An upper buffer tank has a glass plate as each long side, and the plate comes off after every run. Design the seal between tank and glass.

It lies in a U-shaped groove in the tank's side, 8 mm wide and 2.5 deep. From the middle of the tank's lower edge, the groove's centreline runs level at 12 mm up, turns through 8 mm radii, and rises at 162 mm to either side. It is open at the tank's top, 60 mm up. The buffer reaches 46 mm.

Clamped, the glass stands 0.8 mm off the tank. It is pressed only near its ends and is 4 mm thick, so it bows: midway we estimate a gap of 1.15 mm. The harder the seal pushes, the more it bows.

The seal meets TBE buffer at 4 to 50 °C and mild detergent, and must spring back each time the glass is released. Each cell takes two, which makes 600 a year.

Soft closed-cell silicone sponge suits a glass that bows, because it follows a changing gap with little force. I die-cut the whole U from 5 mm sheet, so there is no joint to leak, and bond it into its groove.

At the clamps the sponge has 2.5 + 0.8 = 3.3 mm of room and is squeezed (5 - 3.3)/5 = 34%. Midway it has 3.65 mm, which gives 27%. I want 25 to 40%, so the middle is the thin spot and needs a leak test.

The strip is 7.5 mm wide, 0.5 mm less than the groove, so it goes in without bunching. At about 40 kPa its 413 mm of length push with 413 x 7.5 x 0.04 = 124 N. The buffer's head at the lower run is only 34 mm, or 0.3 kPa.

The legs end at the tank's top, 14 mm above the buffer, so the U needs no fourth side.

The model, in build123d:

```python
"""Gasket."""

from build123d import *

NOTCH_W = 308
TANK_H = 60
GROOVE_Z = 12
GROOVE_R = 8
GASKET_W = 7.5
GASKET_T = 5


def seal_band(width):
    """The gasket's U about the middle of the tank's lower edge."""
    x = NOTCH_W / 2 + GROOVE_R
    with BuildSketch(mode=Mode.PRIVATE) as band:
        for side, mode in ((width / 2, Mode.ADD), (-width / 2, Mode.SUBTRACT)):
            with Locations((0, GROOVE_Z - side)):
                RectangleRounded(2 * (x + side), 2 * TANK_H, GROOVE_R + side, align=(Align.CENTER, Align.MIN), mode=mode)
        split(bisect_by=Plane.XZ.offset(-TANK_H))
    return band.sketch


with BuildPart() as p:
    extrude(seal_band(GASKET_W), GASKET_T)

result = p.part
```
